Six keys of a portable CD player lie between a control board and a pod cover whose underside is 4.2 mm above the board and which is 1.5 mm thick; the cover has 9.1 mm holes at radius 25, at ±21°, ±61° and ±92° from the front, and 1.5 mm pins, 2.5 mm long, at radius 11.75, at 0° and ±120°. Under each hole a 5 mm snap dome, 0.35 mm high, needs 1.6 N at its centre, and the finger should feel 1 to 3 N. A display frame fills the space from 10.8 mm behind the centre, across 28.4 mm, and 200,000 players a year are put together by hand.

Hand assembly argues for one piece instead of six, so all the caps hang on one ABS moulding. The carrier is a 240° arc, open at the back where the display sits. Three eyes, 4.2 mm tall, fill the height between board and cover and fit over the pins with 0.2 mm of play.

Each cap hangs on an arm 2.2 mm wide and 0.9 mm thick, with 7.8 mm free. Pressing the dome flat moves the cap about 0.33 mm, which costs the arm some 0.2 N and 0.3 % strain. With the dome, the finger feels about 1.8 N.

A cap is 8.4 mm across, so 0.35 mm is free all round. It tilts by 1.8° when pressed, which shifts its top by only about 0.1 mm. It stands 1.3 mm above the cover and is hollow, with 1.1 mm walls, to avoid sink marks. A central pip ends 0.03 mm above the dome, so there is hardly any dead travel. The pip is a cross of two ribs, 1.9 mm wide and 0.8 mm thick at the root, which is about 60 % of the 1.3 mm top. A solid pip, 1.9 mm thick behind that top, would be likely to leave a sink mark in the middle of each cap.

The part in CadQuery (millimetres):

```python
"""Key set. Six hollow caps on springy arms; the pip in each cap presses a dome.

Z = 0 is the plane that the player stands on; the control board's top is at 24.5. The front is toward -Y.
"""

from math import cos, radians, sin, tan
import cadquery as cq

POD_Z = 30.2
POD_IN_Z = 28.7
KEY_ANGLES, KEY_R = [-92, -61, -21, 21, 61, 92], 25  # from the front
KEY_D = 8.4
KEY_TOP_D = 7.1
KEY_TOP_Z = 31.5
KEY_Z = 27.4
KEY_ARM = (2.2, 0.9)
CARRIER_R, CARRIER_W, EYE_ANGLES, EYE_D = 11.75, 2.5, [-120, 0, 120], 3.8
DOME_H = 0.35
BOARD_T = 0.8
CONTROL_Z = 23.7
CONTROL_TOP = CONTROL_Z + BOARD_T


def polar(r, angle):
    """A place on the pod, at an angle from the front."""
    return r * sin(radians(angle)), -r * cos(radians(angle))


KEYS = [polar(KEY_R, a) for a in KEY_ANGLES]
EYES = [polar(CARRIER_R, a) for a in EYE_ANGLES]

# carrier: an arc-shaped strip from the first eye to the last
outer = [polar(CARRIER_R + CARRIER_W / 2, a) for a in EYE_ANGLES]
inner = [polar(CARRIER_R - CARRIER_W / 2, a) for a in EYE_ANGLES]
keys = (
    cq.Workplane("XY", origin=(0, 0, KEY_Z))
    .moveTo(*outer[0])
    .threePointArc(outer[1], outer[2])
    .lineTo(*inner[2])
    .threePointArc(inner[1], inner[0])
    .close()
    .extrude(POD_IN_Z - KEY_Z)
)

# arms, each ending inside the wall of its cap
KEY_WALL = 1.1
arm_end = KEY_R - (KEY_D - KEY_WALL) / 2
arm = (
    cq.Workplane("XY")
    .box(KEY_ARM[0], arm_end - CARRIER_R, KEY_ARM[1], centered=(True, False, False))
    .translate((0, -arm_end, KEY_Z))
)
for angle in KEY_ANGLES:
    keys = keys.union(arm.rotate((0, 0, 0), (0, 0, 1), angle))

# eyes
eyes = (
    cq.Workplane("XY", origin=(0, 0, CONTROL_TOP))
    .pushPoints(EYES)
    .circle(EYE_D / 2)
    .extrude(POD_IN_Z - CONTROL_TOP)
)
eye_holes = (
    cq.Workplane("XY", origin=(0, 0, CONTROL_TOP))
    .pushPoints(EYES)
    .circle(1.7 / 2)
    .extrude(POD_IN_Z - CONTROL_TOP)
)
keys = keys.union(eyes).cut(eye_holes)

# hollow cap; its pip is a cross of two ribs, thin enough to leave no sink mark in the top
pip_z = CONTROL_TOP + DOME_H + 0.03
pocket_r = KEY_D / 2 - KEY_WALL
cap = (
    cq.Workplane("XZ")
    .polyline([
        (0, POD_Z),
        (pocket_r - (POD_Z - KEY_Z) * tan(radians(2)), POD_Z),
        (pocket_r, KEY_Z),
        (KEY_D / 2, KEY_Z),
        (KEY_D / 2, POD_Z),
        (KEY_TOP_D / 2, KEY_TOP_Z),
        (0, KEY_TOP_Z),
    ])
    .close()
    .revolve(360, (0, 0, 0), (0, 1, 0))
)
pip_taper = 2 * (POD_Z - pip_z) * tan(radians(1.5))
for across, deep in [(1.9, 0.8), (0.8, 1.9)]:  # at the root
    rib = (
        cq.Workplane("XY", origin=(0, 0, pip_z))
        .rect(across - pip_taper, deep - pip_taper)
        .workplane(offset=POD_Z - pip_z)
        .rect(across, deep)
        .loft(ruled=True)
    )
    cap = cap.union(rib)
for x, y in KEYS:
    keys = keys.union(cap.translate((x, y, 0)))

result = keys
```
